- The visible round cap over a door lever's fixing plate. It hides the screws and must come off again without marking the door.
- Datum: lever axis on the door's face, z outward, x along the lever.
- Fixing plate: 61.9 mm across at its foot, stepped in to 60.8 from z 7.1 up, sides drafted 1 degree, flat top at z 11.1, with a 2.9 mm locating hole at x 20.
- An O-ring of 2 mm cord lies on a 58.6 mm groove floor at z 8.4; it is all that may hold the cap.
- A bearing flange 20.5 mm across stands through the middle. A 23 mm ring rests on the cap at z 12.
- A 4.8 mm lock pin, or a nail from outside, passes at x -20.
- At most 75 mm across.
- Pushed on by hand; steamy rooms; satin brass look.
- Needed: 100,000 a year.

This is a skin that must look like solid brass, so it is a thin-wall zinc casting, polished and brass plated. It is 64 mm across with a 0.9 mm wall. The outer edge has a 1.4 mm radius and the inner one 0.5, which keeps the wall even round the corner.

The skirt drafts 1 degree. At the O-ring its inside is 61.9 mm across, leaving 1.66 mm for the 2 mm cord: a 17% squeeze. A flared mouth, 1 mm deep, leads the cover over the ring without cutting it. A notch 6 mm wide and 1.2 high takes a screwdriver to prise it off. The blade has only the door to bear on, so used bare it marks the door, which the brief forbids. The fitting sheet must therefore call for a smooth strip of 0.5 mm steel, laid on the door under the blade: the notch's top is 1.4 mm off the door, which leaves 0.9 mm for a 0.8 mm blade.

The lock's hole is off centre, so the cover must not turn: a 2.5 mm peg opposite keeps the 6.6 mm hole in line. The middle hole is 20.9 mm, hidden by the 23 mm ring. The rim stays 0.2 mm off the door, so the cover seats on the plate.

The model, in FreeCAD:

```python
"""Rose cover."""

import math

import FreeCAD as App
import Part
from FreeCAD import Vector

SEAT_DRAFT = 1
PLAY = 0.1  # a side, between cast and stamped pieces
ROSE_D, ROSE_H, COVER_T, COVER_EDGE, COVER_GAP = 64, 12, 0.9, 1.4, 0.2
PIN_X, PIN_HOLE = -20, 6.6
MOUTH, PRY_W, PRY_H = (0.4, 1.2), 6, 1.2  # the cover's lead-in, and a notch to prise it off by
PEG_X, PEG_D, PEG_L = 20, 2.5, 1.5  # keeps the cover's hole in line with the pin
BUSH_FLANGE = 20.5
PLATE_H = ROSE_H - COVER_T


def drafted_disc(radius, top, edge):
    height = top - COVER_GAP
    top_radius = radius - height * math.tan(math.radians(SEAT_DRAFT))
    disc = Part.makeCone(radius, top_radius, height, Vector(0, 0, COVER_GAP))
    rim = [e for e in disc.Edges if abs(e.CenterOfMass.z - top) < 1e-4]
    return disc.makeFillet(edge, rim)


inside = drafted_disc(ROSE_D / 2 - COVER_T, PLATE_H, COVER_EDGE - COVER_T)
mouth = Part.makeCone(
    ROSE_D / 2 - COVER_T + MOUTH[0],
    ROSE_D / 2 - COVER_T - PLAY,
    MOUTH[1],
    Vector(0, 0, COVER_GAP),
)

y = PRY_W / 2 - PRY_H
low, high = COVER_GAP - PRY_H, COVER_GAP + PRY_H
slot = Part.Wire([
    Part.LineSegment(Vector(0, -y, low), Vector(0, y, low)).toShape(),
    Part.Arc(Vector(0, y, low), Vector(0, PRY_W / 2, COVER_GAP), Vector(0, y, high)).toShape(),
    Part.LineSegment(Vector(0, y, high), Vector(0, -y, high)).toShape(),
    Part.Arc(Vector(0, -y, high), Vector(0, -PRY_W / 2, COVER_GAP), Vector(0, -y, low)).toShape(),
])
notch = Part.Face(slot).extrude(Vector(ROSE_D, 0, 0))
peg = Part.makeCylinder(PEG_D / 2, PEG_L, Vector(PEG_X, 0, PLATE_H - PEG_L))

bush_hole = Part.makeCylinder(BUSH_FLANGE / 2 + 2 * PLAY, 2 * ROSE_H)
pin_hole = Part.makeCylinder(PIN_HOLE / 2, 2 * ROSE_H, Vector(PIN_X, 0, 0))

cover = drafted_disc(ROSE_D / 2, ROSE_H, COVER_EDGE)
for tool in (inside, mouth, notch, bush_hole, pin_hole):
    cover = cover.cut(tool)
cover = cover.fuse(peg).removeSplitter()

result = cover
Part.show(result)
```
